- First gear on the small DC motors that drive a cleaning robot's wheels and main brush.
- Datum: the motor's mounting face.
- Shaft: 2.3 mm with a flat 0.4 mm deep, reaching 12 mm from the face. The boss round it ends at 2 mm.
- Mating gear: 44 teeth, module 0.5, 20° pressure angle, profile shift −0.3, toothed from 4.3 to 7.8 mm. Its axis is 14 mm away, and the reduction is 3.67:1.
- Speed: up to 9,500 rpm, in both directions at the wheels.
- Torque: about 8 mN·m in steady work at the brush; 30 mN·m when it jams, losses included.
- Runs in a closed case and should be quiet without regular greasing.
- 180,000 a year.

A ratio of 3.67 to 44 teeth means 12 teeth. At a 20° pressure angle, so few would be undercut at the root unless shifted outward by at least (17 − 12) / 17 = 0.29 of the module. The pinion takes +0.3, which the mating gear's −0.3 balances, so the axes stay 14 mm apart.

At a jam the tooth force is 30 / 3 = 10 N, and the root sees about 10 / (3.5 × 0.5 × 0.3) = 19 MPa. Acetal bears that, runs quietly and moulds to size at this volume.

The pinion is 5.5 mm long, from 3 to 8.5 mm, and overlaps the mating teeth at both ends, so its place on the shaft is not critical. The D-shaped bore is 0.04 mm under the shaft: the flat carries the torque, and the light press keeps the pinion in place. A small lead-in helps it start. About 1.3 mm of plastic remains between bore and tooth root.

The model, in OpenSCAD:

```openscad
// Motor pinion.

$fn = 96;

PRESS = 0.04;
MOTOR_PINION = [0.5, 12, 0.3];  // module, teeth, shift
PRESSURE_ANGLE = 20;
THINNING = 0.08;  // each tooth is thinned by this share of its module
GEAR_FOOT = 3;
MOTOR_385 = [27.7, 37.8, 10, 2, 2.3, 12, 8, 2.5];  // can, length, boss, its height, shaft, its length, screws from the middle, thread
SHAFT_FLAT = 0.4;

height = 5.5;
shaft = MOTOR_385[4];
eps = 0.01;

function polar(radius, angle) = radius * [cos(angle), sin(angle)];

function involute(angle) = tan(angle) - angle * PI / 180;

// The signed angle from one vector to another.
function turn(u, v) = atan2(cross(u, v), u * v);

function circumcentre(a, b, c) =
    let (u = b - a, v = c - a)
    a + [v.y * (u * u) - u.y * (v * v), u.x * (v * v) - v.x * (u * u)] / (2 * cross(u, v));

// Points of the arc from a through b to c, both ends included.
function arc(a, b, c, steps) =
    let (
        m = circumcentre(a, b, c),
        r = norm(a - m),
        from = atan2(a.y - m.y, a.x - m.x),
        sweep = turn(a - m, b - m) + turn(b - m, c - m)
    )
    [for (i = [0:steps]) m + polar(r, from + sweep * i / steps)];

// Involute teeth. A pinion has a tooth on its x axis.
module teeth(gear) {
    mod = gear[0];
    count = gear[1];
    shift = gear[2];
    pitch = mod * count / 2;
    base = pitch * cos(PRESSURE_ANGLE);
    tip = pitch + mod * (1 + shift);
    root = pitch - mod * (1.25 - shift);
    start = max(base, root);
    step = 360 / count;
    thick = (PI / 2 + 2 * shift * tan(PRESSURE_ANGLE) - THINNING) / count;

    function half(r) =
        (thick + involute(PRESSURE_ANGLE) - involute(acos(min(base / r, 1)))) * 180 / PI;

    function flank(middle, side, r0, r1) =
        arc(polar(r0, middle + side * half(r0)),
            polar((r0 + r1) / 2, middle + side * half((r0 + r1) / 2)),
            polar(r1, middle + side * half(r1)), 8);

    function gap(middle) =
        arc(polar(start, middle + half(start)),
            polar(root - 0.1 * mod, middle + step / 2),
            polar(start, middle + step - half(start)), 24);

    polygon([
        for (k = [0:count - 1])
            let (middle = step * k, bottom = gap(middle))
            each concat(
                flank(middle, -1, start, tip),
                flank(middle, 1, tip, start),
                [for (i = [1:len(bottom) - 2]) bottom[i]]
            )
    ]);
}

// A round shaft with a flat on its +x side.
module flatted(d) {
    difference() {
        circle(d = d);
        translate([d / 2 - SHAFT_FLAT, -d])
            square([d, 2 * d]);
    }
}

// A round hole up from z = 0, with a lead-in at its mouth.
module bore(d, depth, lead) {
    cylinder(d = d, h = depth);
    translate([0, 0, -eps])
        cylinder(r1 = d / 2 + lead + eps, r2 = d / 2, h = lead + eps);
}

module pinion() {
    translate([0, 0, GEAR_FOOT])
        difference() {
            linear_extrude(height)
                teeth(MOTOR_PINION);
            translate([0, 0, -eps])
                linear_extrude(height + 2 * eps)
                    flatted(shaft - PRESS);
            bore(shaft - PRESS, 0.3, 0.2);
        }
}

pinion();
```
